The handle of a pallet truck ends in a head with two closed hand loops, split into a front and a back half. This part is the half that faces the truck.

- Datum: mid-plane, parting face (rearward positive) and top of the handle's arm.
- The front half's outline reaches 210 to each side. Its upper grips are 30 thick, 114 up.
- Arm: 92 wide, back edge at 49, entering from below. Two M5 screws hold the front half to it.
- Control module: 76 wide, back face at 50, from 20 to 130 up. Three keys of 24 stand 12 out behind it: two 45 up at 20 to each side, one 80 up in the middle.
- An 11.8 shaft for the thumb levers crosses at 28, 116 up. A 12 plunger rises in the parting face.
- Belly button: a hollow flap over the head's top, which lies 138 up. It is hinged on the front half and presses the plunger. At rest its back rim stands 10 above the top; inside it is 87 wide and reaches back to 50.
- Screws of 4.2 join the halves: at 137 to each side, 9 below the datum, from the front; at 100 to each side, 114 up, from behind.
- Hands pull with up to 500 N.
- 60 a year.

Sixty heads a year will not repay a mould for such a shape, so the shell is printed from nylon powder and dyed black. Printing also allows loops, pockets and ribs in one piece without draft.

The wall is 2.8. Ribs 3 thick cross the hollow below and behind the module, and above it the top is solid, 7.7 thick. The module rests on the rib just below it and has 0.3 of play behind, above and at its sides, so it is held without screws of its own. The arm's pocket has the same 0.3.

The module can shift by 0.3 in two directions at once, which makes 0.42. With only 0.3 all round, a key, a lever or the plunger can rub and stick. So the key holes are 25.5, the lever shaft passes through 13.3, and the plunger's hole is 13.5. Each control then has 0.75 all round, which leaves 0.3 for the printer's error. The plunger's hole lies half in each shell, so the head closes round it; the front shell's designer is asked to make that half to 13.5 too.

Solid bosses of 14 stand at the four screws. The lower two have 3.4 pilots, 16 deep, into which the screws cut their thread. The upper two are clearance holes with 9.5 counterbores, so no screw head stands under the hand. The strength of the loops under 500 N is still to be tested.

The model, in build123d:

```python
"""Back shell. The origin lies in the mid-plane, 56 behind the parting face and 1,205 below the top of the arm; y points to the rear, z up."""

import functools
import math
from build123d import *

TILLER_Y = -37
ARM_HALF = 46
ARM_DEPTH = 60
ARM_TOP = 1205
HEAD_HALF, HEAD_Y0, HEAD_Y1, HEAD_Z0, HEAD_Z1, HEAD_SPLIT, SHELL_WALL = 52, -88, 4, 1142, 1343, -56, 2.8
LOOP_ROWS = [(40, -60, 1319, 0, 15, 15), (90, -60, 1319, 0, 15, 15), (138, -60, 1319, -5, 15, 15.5), (176, -60, 1302, -45, 16, 16), (193, -60, 1265, -90, 16.5, 16.5),
             (185, -60, 1228, -122, 17, 17), (159, -59, 1202, -150, 23, 19), (121, -56, 1195, -172, 34, 25), (80, -51, 1193, -180, 43, 31), (40, -46, 1193, -180, 47, 37)]
SHELL_SCREWS, HEAD_SCREWS = [(-137, 1196), (137, 1196)], [(-24, 1180), (24, 1180)]
GRIP_SCREWS = [(-100, 1319), (100, 1319)]  # from behind
THROTTLE_Y = -28
THROTTLE_Z = 1321
MODULE_HALF, MODULE_Y0, MODULE_Y1, MODULE_Z0, MODULE_Z1 = 38, -76, -6, 1225, 1335
HEAD_KEYS = [(-20, 1250), (20, 1250), (0, 1285)]  # lift, lower, horn
BELLY_POST_Y = -70
BELLY_PLINTH = 11
CLEAR = {3: 3.4, 4: 4.5, 5: 5.5, 6: 6.6, 8: 9, 10: 11, 12: 13.5, 16: 17.5}
X, Y, Z = Vector(1, 0, 0), Vector(0, 1, 0), Vector(0, 0, 1)
CUT = Mode.SUBTRACT


def mirrored(points):
    """The right half of an outline, followed by its left half."""
    return [*points, *[(-x, y) for x, y in reversed(points)]]


def outline(points, radii=None, mode=Mode.ADD):
    """A polygon in the open sketch; radii: {index of a corner: radius}."""
    add(rounded(points, radii or {}), mode=mode)


def rounded(points, radii):
    face = Face(Wire.make_polygon([Vector(*p) for p in points]))
    if face.normal_at().Z < 0:
        face = Face(Wire.make_polygon([Vector(*p) for p in reversed(points)]))
    for index, radius in radii.items():
        face = face.fillet_2d(radius, [face.vertices().sort_by_distance(Vector(*points[index]))[0]])
    return face


def block(x0, x1, y0, y1, z0, z1, radius=0, mode=Mode.ADD):
    """A box in the open part; radius rounds all its edges."""
    box = Solid.make_box(x1 - x0, y1 - y0, z1 - z0, Plane((x0, y0, z0)))
    add(box.fillet(radius, box.edges()) if radius else box, mode=mode)


def boss(points, way, diameter, length, mode=Mode.ADD):
    add([Solid.make_cylinder(diameter / 2, length, Plane(Vector(*p), z_dir=way)) for p in points], mode=mode)


def drill(points, way, diameter, depth):
    boss(points, way, diameter, depth, CUT)


def head_skin(inset):
    rims = [Plane((x, y, z), (-math.sin(math.radians(a)), 0, math.cos(math.radians(a))), (math.cos(math.radians(a)), 0, math.sin(math.radians(a))))
            * Wire([Edge.make_ellipse(high - inset, deep - inset) if high > deep else Edge.make_circle(high - inset)]) for x, y, z, a, high, deep in LOOP_ROWS]
    loop = Solid.make_loft(rims)
    with BuildPart() as skin:
        block(inset - HEAD_HALF, HEAD_HALF - inset, HEAD_Y0 + inset, HEAD_Y1 - inset, HEAD_Z0 + inset, HEAD_Z1 - inset, 9 - inset)
        add([loop, loop.mirror(Plane.YZ)])
    return skin.part


@functools.cache
def head_body():
    """Both shells as one solid, with ribs round the module, screw bosses, and the ways for arm, throttles and belly button."""
    with BuildPart() as hollow:
        add(head_skin(SHELL_WALL))
        for low, high in ((ARM_TOP + 0.3, ARM_TOP + 3.3), (MODULE_Z0 - 3, MODULE_Z0), (1266, 1269), (MODULE_Z1 + 0.3, HEAD_Z1)):
            block(SHELL_WALL - HEAD_HALF - 1, HEAD_HALF - SHELL_WALL + 1, HEAD_Y0, HEAD_Y1, low, high, mode=CUT)
        drill([(x, HEAD_Y0 - 9, z) for x, z in SHELL_SCREWS + GRIP_SCREWS], Y, 14, 90)
        drill([(x, HEAD_Y0, z) for x, z in HEAD_SCREWS], Y, 15, 25)
    with BuildPart() as head:
        add(head_skin(0))
        add(hollow.part, mode=CUT)
        block(-ARM_HALF - 0.3, ARM_HALF + 0.3, TILLER_Y - ARM_DEPTH / 2, TILLER_Y + ARM_DEPTH / 2 + 0.3, HEAD_Z0 - 5, ARM_TOP + 0.3, mode=CUT)
        block(-30, 30, -66, -16, ARM_TOP, MODULE_Z0, mode=CUT)
        block(-MODULE_HALF - 0.3, MODULE_HALF + 0.3, MODULE_Y0 - 0.3, MODULE_Y1 + 0.3, MODULE_Z0, MODULE_Z1 + 0.3, mode=CUT)
        # The holes for lever shaft, plunger and keys leave 0.75 all round, as the module can shift by 0.42
        drill([(-HEAD_HALF - 1, THROTTLE_Y, THROTTLE_Z)], X, 13.3, 2 * HEAD_HALF + 2)
        drill([(0, HEAD_SPLIT, MODULE_Z1)], Z, 13.5, 10)
        with BuildSketch(Plane.XY.offset(HEAD_Z1)):  # a plinth shuts the gap under the belly button
            for inset, mode in ((0, Mode.ADD), (SHELL_WALL, CUT)):
                outline(mirrored([(42.5 - inset, BELLY_POST_Y + 1), (42.5 - inset, -7 - inset)]), {1: 15 - inset, 2: 15 - inset}, mode)
        extrude(amount=BELLY_PLINTH)
    return head.part


with BuildPart() as shell:
    add(head_body())
    split(bisect_by=Plane.XZ.offset(-HEAD_SPLIT), keep=Keep.BOTTOM)
    drill([(x, HEAD_SPLIT, z) for x, z in SHELL_SCREWS], Y, 3.4, 16)
    drill([(x, HEAD_SPLIT, z) for x, z in GRIP_SCREWS], Y, CLEAR[4], 4)
    drill([(x, HEAD_SPLIT + 4, z) for x, z in GRIP_SCREWS], Y, 9.5, 12)
    drill([(x, MODULE_Y1, z) for x, z in HEAD_KEYS], Y, 25.5, 12)

result = shell.part
```
